The top of a leaf sweeper needs a cover that keeps leaves and water off its deck and gives the machine its colour, in full sun, for two machines a year. Taking the axis of a vertical 114 mm suction pipe as datum, with x forward, the cover must reach from about 180 mm behind to 175 mm ahead. The deck's front corners are cut off from (134, ±196) to (187, ±116), and two upright webs at the rear stand 391 mm apart. Four screw posts rise to 24.6 mm above the deck at x = −110 and 58, y = ±48. The sweeper slides under a frame rail 111 mm above the deck, and only hands ever press on the cover.

This is a large, thin shell with no real load, wanted in colour and in the sun. ASA sheet suits that: it's coloured throughout and weathers well. I form it by vacuum over one simple raised tool, then rout the rim and drill the holes.

Forming sets the shape. The outer walls lean by 4 degrees and the recess walls by 12, so the shell leaves the tool, and all edges are round. The finished wall is 2.4 mm.

At the sides it's 390 mm wide, just inside the webs, and its front corners follow the deck's. The top falls from about 75 mm above the deck at the rear to under 40 mm at the front, so it passes the rail.

A recess of 210 × 138 mm brings the skin down onto the four posts, so short screws hold it, and its walls stiffen the top. In its floor a 116 mm hole clears the pipe by 1 mm all round. A closed recess would be a tray, and the rain it catches would run down through that 1 mm gap and past the screws onto the deck. So a drain channel, 20 mm wide at its floor, leads out through the front wall, and its floor falls from 27 to 25 mm above the deck. Its walls lean by 12 degrees too; its edges are drawn sharp, but on the tool the upper ones are sanded, and the corners along its floor filled, to a radius of 2 mm.

An EPDM O-ring, 110 mm inside and 5 mm thick, is stretched round the pipe and pushed down onto the recess floor. It closes the gap even if the pipe stands against one side of the hole and leaves 2 mm at the other, as the ring touches the floor about 2.5 mm out from the pipe. Whenever the pipe has been lifted out, the ring must be pushed down again. Sealing washers go under the four screw heads.

The part in FreeCAD (millimetres):

```python
"""Lid. x and y run from the pipe's axis, z from the ground; the deck is at z = 121."""

import math

import FreeCAD as App
import Part
from FreeCAD import Vector

WIDTH = 510
SIDE = WIDTH / 2
DECK = 121
LID_RIM, LID_WALL, LID_DRAFT = DECK + 0.5, 2.4, 4
LID_PLAN = [(-190, 195), (130, 195), (184, 115)]
LID_TOP = [(-200, 196), (-150, 195), (-78, 178), (195, 157)]
RECESS_X, RECESS, RECESS_Z = -26, (210, 138), 148
LID_SCREWS, LID_SCREW_HOLE, LID_HOLE = [(x, y) for x in (-110, 58) for y in (-48, 48)], 5, 116  # an O-ring round the pipe and washers under the heads seal them
DRAIN, DRAIN_FALL = [(-10, 0), (10, 0), (16.4, 30), (-16.4, 30)], (56, 0, -1)  # the channel's section, with walls that lean by 12 degrees, and the way it runs
Y = Vector(0, 1, 0)
Z = Vector(0, 0, 1)


def hole(at, way, d, deep):
    return Part.makeCylinder(d / 2, deep, at, way)


def outline(points, inset=0):
    """The corners of a counter-clockwise polygon, drawn in by inset."""
    points = [Vector(x, y, 0) for x, y in points]
    corners = []
    for i, point in enumerate(points):
        a = (point - points[i - 1]).normalize()
        b = (points(i + 1) if callable(points) else points[(i + 1) % len(points)]) - point
        b.normalize()
        corners.append(point + Z.cross(a + b) * (inset / (1 + a.dot(b))))
    return corners


def polygon(points):
    return Part.makePolygon(points + [points[0]])


def side_prism(points, y0, y1):
    """An outline in x and z, from y0 to y1."""
    face = Part.Face(polygon([Vector(x, y0, z) for x, z in points]))
    return face.extrude(Y * (y1 - y0))


def rounded_rectangle(length, width, radius, z):
    """The recess's outline at a height."""
    x, y = length / 2 - radius, width / 2 - radius
    centres = [(x, y), (-x, y), (-x, -y), (x, -y)]
    arcs = [
        Part.makeCircle(radius, Vector(RECESS_X + cx, cy, z), Z, 90 * i, 90 * (i + 1))
        for i, (cx, cy) in enumerate(centres)
    ]
    edges = []
    for i, arc in enumerate(arcs):
        following = arcs[(i + 1) % 4]
        edges += [arc, Part.makeLine(arc.Vertexes[-1].Point, following.Vertexes[0].Point)]
    return Part.Wire(edges)


def lid_form(inset):
    """The lid as a solid, or with an inset the room under it. It starts below the rim."""
    plan = [(x, -y) for x, y in LID_PLAN] + LID_PLAN[::-1]
    height = 100
    bottom = polygon(outline(plan, inset))
    top = polygon(outline(plan, inset + height * math.tan(math.radians(LID_DRAFT))))
    bottom.translate(Z * (LID_RIM - 4))
    top.translate(Z * (LID_RIM - 4 + height))
    form = Part.makeLoft([bottom, top], True, True)
    side = [(x, z - inset) for x, z in LID_TOP] + [(LID_TOP[-1][0], 0), (LID_TOP[0][0], 0)]
    form = form.common(side_prism(side, -SIDE, SIDE)).removeSplitter()
    form = form.makeFillet(7 - inset, [e for e in form.Edges if e.CenterOfMass.z > LID_RIM])

    length, width, radius = RECESS[0] + 1.6 * inset, RECESS[1] + 1.6 * inset, 20 + 0.8 * inset
    floor, depth = RECESS_Z - inset, 60
    grow = depth * math.tan(math.radians(12))
    recess = Part.makeLoft([
        rounded_rectangle(length, width, radius, floor),
        rounded_rectangle(length + 2 * grow, width + 2 * grow, radius + grow, floor + depth),
    ], True, True)
    recess = recess.makeFillet(4 + inset, [e for e in recess.Edges if e.BoundBox.ZMax < floor + 1])
    form = form.cut(recess).removeSplitter()

    # the edges round the recess's mouth
    reach = RECESS[1] / 2 + 30
    mouth = [
        e for e in form.Edges
        if e.BoundBox.ZMin > RECESS_Z + 8 and e.BoundBox.YMin > -reach and e.BoundBox.YMax < reach
    ]
    form = form.makeFillet(5 - inset, mouth)

    start = Vector(14, 0, RECESS_Z + 1)  # it meets the recess floor at x = 70, and is 2 mm lower at the front wall
    fall = Vector(*DRAIN_FALL).normalize()
    up = fall.cross(Y)
    section = [start + Y * p.x + up * p.y for p in outline(DRAIN, -inset)]
    drain = Part.Face(polygon(section)).extrude(fall * 180)
    return form.cut(drain).removeSplitter()


lid = lid_form(0).cut(lid_form(LID_WALL))
lid = lid.cut(Part.makeBox(WIDTH, WIDTH, LID_RIM, Vector(-SIDE, -SIDE, 0)))
lid = lid.cut(hole(Vector(0, 0, RECESS_Z + 1), -Z, LID_HOLE, 5))
for x, y in LID_SCREWS:
    lid = lid.cut(hole(Vector(x, y, RECESS_Z + 1), -Z, LID_SCREW_HOLE, 5))

result = lid.removeSplitter()
Part.show(result)
```
